Each wire of a vacuum feedthrough needs an insulator that is also part of the pressure wall. A thin Kovar sleeve carries it. Taking the sleeve's end face as datum, the sleeve's top 1.5 mm has a 4.9 mm bore and is 5.55 mm outside, and must be joined gas-tight to the insulator. Below, the insulator passes a 5.3 mm hole in a steel floor whose far face lies 8.5 mm from the datum, and it should stand at least 3 mm beyond. Above the datum, a live metal cap 3.6 mm across is joined to its end, within 2 mm. The 1.3 mm wire runs through and may be pushed sideways at the far end. Gas at 55 bar presses from the cap's side. The joints are made at about 850 °C, and bakes reach 450 °C. With four per unit, 8,000 are needed a year.

Alumina insulates, survives the furnace and can be metallised for brazing. I have it pressed and fired as a tube with a head, then ground where it is brazed, because firing alone won't hold the gaps.

The shank is 4.8 mm across, which leaves 0.05 mm all round in the sleeve's band. The 5.6 mm head, 1.5 mm thick, rests on the sleeve's end, so the part finds its own height during brazing. Pressure seats it: about 135 N on a 5.3 mm² ring is 25 MPa, easy for alumina in compression.

Only the band under the head and the ring under the cap are metallised. The bare rim between them keeps the live cap apart from the sleeve. The shank is 12.5 mm long and stands 4 mm out of the steel. The 1.4 mm bore guides the wire closely, so a side push bears on the ceramic at the far end. Both outer ends have 0.2 mm chamfers.

The model, in CadQuery:

```python
"""Insulator. Metallised only under the sleeve's band and under the cap; stock is what grinding takes off.

The shank's free end is at z = 0 and the head is up; the sleeve's end face, the brief's datum, is at z = 12.5.
"""

import cadquery as cq

RIM_X = -7.5
CUP_H = 7.5
CUP_DEPTH = 3.5
SEAT_DEPTH = 1
INSULATOR_D, INSULATOR_OUT = 4.8, 4
INSULATOR_BORE, CERAMIC_CHAMFER = 1.4, 0.2  # the close bore takes the side push on the wire at the far end
HEAD_D, HEAD_L = 5.6, 1.5  # the insulator's head rests on its sleeve
SLEEVE_L = 5.5
TIP_X = RIM_X - CUP_H - INSULATOR_OUT
SEAT_X = RIM_X - CUP_DEPTH - SEAT_DEPTH
SHANK_L = SEAT_X + SLEEVE_L - TIP_X
stock = 0

head = (
    cq.Workplane("XY", origin=(0, 0, SHANK_L - stock))
    .circle(HEAD_D / 2)
    .extrude(HEAD_L + 2 * stock)
)

insulator = (
    cq.Workplane("XY")
    .circle(INSULATOR_D / 2 + stock)
    .extrude(SHANK_L)
    .union(head)
    .faces("<Z or >Z")
    .edges()
    .chamfer(CERAMIC_CHAMFER + stock)
    .faces(">Z")
    .workplane(origin=(0, 0, 0))
    .hole(INSULATOR_BORE)
)

result = insulator
```
